A robot's gripper needs a camera next to it, and a cable conduit that ends there. Design the piece that carries both. Datum: centre of the robot's tool face, -z toward the gripper.

- It may lie between the tool face and the gripper's Ø98 coupling. Six M8 screws on an 80 mm circle from +x, a Ø50 pilot and an 8 mm pin at x = 0, y = 40 pass there.
- Camera: 124 x 29 x 26 mm, 115 g, looking along -z, centred at x = 68, y = -67, with two M4 threads 95 mm apart on its back.
- Racks and people may strike the camera's long side at y = -81.5.
- Conduit fitting: M32 thread with a 36 mm nut, on the -x side near y = -10. It points away from the gripper, 30° back toward the arm.
- Edges near people must not cut.
- 1500 a year, indoors.

One bent sheet can be bracket, guard and conduit seat at once. I use 3 mm 5052-H32, which bends well, laser cut and powder coated. The part clamped under the coupling is masked, so paint doesn't creep under the M8 screws.

The flat plate has Ø9 holes for the screws, Ø50.4 for the pilot and Ø8.3 for the pin; these have play, because pilot and pin must locate the gripper, not this sheet.

Along y = -88 a lip 160 mm long bends down by 48 mm. It stands 3.5 mm in front of the camera and takes the knocks. It reaches 19 mm past the lenses, which still leaves them about 43° of view on that side.

On the -x side a tab 56 mm wide bends down by 60°, which gives the fitting its direction; its hole is Ø32.5. The free corners of lip and tab have a 6 mm radius. That alone doesn't keep the sheet from cutting: the laser leaves all edges square, also the lip's lower one, which people meet first. So the flat blank goes through a brushing machine, which deburrs its edges and rounds them to at least 0.5 mm on both faces, before it is bent and coated. Powder also covers a round edge better than a square one. The program doesn't model this rounding; a note on the drawing calls for it.

CAD program (build123d, mm):

```python
"""Hood."""

import math
from build123d import *

CLEAR = {2: 2.4, 2.5: 2.9, 3: 3.4, 4: 4.5, 5: 5.5, 6: 6.6, 8: 9.0, 10: 11.0}
FLANGE_PCD = 80
FLANGE_RECESS = (50, 6)
FLANGE_PIN = 8
HOOD_T, HOOD_FRONT, HOOD_X, HOOD_LIP, HOOD_CORNER = 3, -88, (-25, 135), 48, 6
TAB_X, TAB_Y, TAB_SLANT, TAB_L, TAB_HOLE = -52, (-38, 18), 60, 58, 32
CAMERA_AT = (68, -67)
CAMERA_PITCH = 95


def polar(r, angle, z=0):
    return (r * math.cos(math.radians(angle)), r * math.sin(math.radians(angle)), z)


FLIP = Rot(180, 0, 0)


def strip(plane, centre_line, thickness, radius):
    """The section of bent sheet along a centre line, with that inner bend radius."""
    with BuildSketch(plane) as section:
        with BuildLine():
            FilletPolyline(*centre_line, radius=radius + thickness / 2)
        trace(line_width=thickness)
    return section.sketch


def circle(count, r, z, first=0, under=False):
    return [Pos(polar(r, first + 360 * k / count, z)) * (FLIP if under else Location()) for k in range(count)]


def tool_screw_places(z):
    return circle(6, FLANGE_PCD / 2, z, 0, under=True)


def tool_pin_place(z):
    return circle(1, FLANGE_PCD / 2, z, 90, under=True)


HOOD_OUTLINE = [(TAB_X, TAB_Y[0] - 4), (HOOD_X[0], HOOD_FRONT + 2 * HOOD_T), (HOOD_X[1], HOOD_FRONT + 2 * HOOD_T), (HOOD_X[1], -45), (35, 52), (-25, 52), (TAB_X, TAB_Y[1] + 4)]
TAB_PLACE = Pos(TAB_X, sum(TAB_Y) / 2, -2 * HOOD_T) * Rot(0, -TAB_SLANT, 0) * Pos(-TAB_HOLE, 0, 2 * HOOD_T)  # the fitting's seat
FITTING_THREAD = 32


def camera_screw_places(z):
    return [Pos(CAMERA_AT[0] + k * CAMERA_PITCH / 2, CAMERA_AT[1], z) for k in (-1, 1)]


def hood_holes():
    """Places and diameters."""
    groups = ((tool_screw_places(0), CLEAR[8]), (tool_pin_place(0), FLANGE_PIN + 0.3), (camera_screw_places(0), CLEAR[4]), ([Location()], FLANGE_RECESS[0] + 0.4))
    return [((p.position.X, p.position.Y), d) for places, d in groups for p in places]


t, mid = HOOD_T, 1.5 * HOOD_T
knee = (TAB_X - mid * math.tan(math.radians(TAB_SLANT / 2)), -t / 2)
tip = (TAB_PLACE * Pos(TAB_HOLE - TAB_L, 0, -t / 2)).position
lip = [(HOOD_FRONT + 3 * t, -t / 2), (HOOD_FRONT + t / 2, -t / 2), (HOOD_FRONT + t / 2, -HOOD_LIP)]
# The blank's cut edges are rounded to at least 0.5 on both faces before it is bent; that is a note on the drawing, not modelled here.
with BuildPart() as hood:
    with BuildSketch():
        Polygon(*HOOD_OUTLINE, align=None)
        for place, d in hood_holes():
            with Locations(place):
                Circle(d / 2, mode=Mode.SUBTRACT)
    extrude(amount=-t)
    extrude(strip(Plane.YZ.offset(HOOD_X[0]), lip, t, t), amount=HOOD_X[1] - HOOD_X[0], dir=(1, 0, 0))
    extrude(strip(Plane.XZ.offset(-TAB_Y[0]), [(TAB_X + 1, -t / 2), knee, (tip.X, tip.Z)], t, t), amount=TAB_Y[1] - TAB_Y[0], dir=(0, 1, 0))
    fillet([e for e in hood.edges() if math.isclose(e.length, t, abs_tol=0.01) and e.center().Z < t - HOOD_LIP], HOOD_CORNER)  # corners that could meet a person
    with Locations(TAB_PLACE):
        Cylinder(FITTING_THREAD / 2 + 0.25, 2 * t + 1, mode=Mode.SUBTRACT)

result = hood.part
```
